Grip for the driven wheels of a small classroom robot, on desks, mats and a 10° ramp. The robot weighs 85 g.

Measured from the wheel's mid-plane, the rim is 28 mm in diameter and reaches 3.5 mm to each side. A bead 2 mm wide and 0.6 mm high runs round its middle. The finished wheel should measure 34 to 35 mm over the tread, because speed depends on it and the wheel has to pass through an opening 35.5 mm long.

The motor can put 0.031 N m through the joint with the rim. Fitting is by hand, without adhesive, and a school must be able to replace a worn one the same way. It must not mark tables. We use 6,000 a year.

Silicone, pressed and cured in a shut mould: it grips smooth tables, does not mark them, and stretches enough to come off the core and go over the rim by hand.

The bore is 27.1 mm, so the 28 mm rim stretches it by 3 % and friction holds it without adhesive. A groove 2 mm wide and 0.6 mm deep takes the rim's bead and stops the tyre walking sideways. At each side a 0.45 mm lead-in opens the bore to the rim's own diameter, so it starts easily.

It is moulded at 34 mm. Silicone keeps its volume, so stretched on it grows to 2 × √(17² + 14² − 13.55²) = 34.7 mm, still inside the opening. The tread has 90 shallow cross ribs, 0.2 mm deep.

The part in build123d (millimetres):

```python
"""Tyre. Silicone ring with fine cross ribs, drawn a little smaller than the rim that it is stretched on."""

from math import cos, radians, sin
from build123d import *

WHEEL_D = 34
WHEEL_W = 7
RIM_D = 28
BEAD_W, BEAD_H = 2, 0.6  # keeps the tyre on
TREAD_RIBS, TREAD_DEPTH = 90, 0.2
TYRE_STRETCH = 0.9  # on the diameter


def polar(radius, angle):
    return radius * cos(radians(angle)), radius * sin(radians(angle))


def tyre_bore():
    """The tyre's inside: a groove for the rim's bead, and a lead-in at each side."""
    bore, half, lead = (RIM_D - TYRE_STRETCH) / 2, WHEEL_W / 2, TYRE_STRETCH / 2
    with BuildPart() as inside:
        with BuildSketch(Plane.XZ):
            Polygon((0, 0), (bore + BEAD_H, 0), (bore + BEAD_H, BEAD_W / 2), (bore, BEAD_W / 2), (bore, half - lead), (bore + lead, half), (0, half), align=None)
            mirror(about=Plane.XZ)
        revolve(axis=Axis.Z)
    return inside.part


pitch, root = 360 / TREAD_RIBS, WHEEL_D / 2 - TREAD_DEPTH
with BuildPart() as tyre:
    with BuildSketch():
        with BuildLine():
            for k in range(TREAD_RIBS):
                crest = k * pitch - 90
                ThreePointArc(polar(root, crest - pitch / 2), polar(WHEEL_D / 2, crest), polar(root, crest + pitch / 2))
        make_face()
    extrude(amount=WHEEL_W / 2, both=True)
    add(tyre_bore(), mode=Mode.SUBTRACT)

result = tyre.part
```
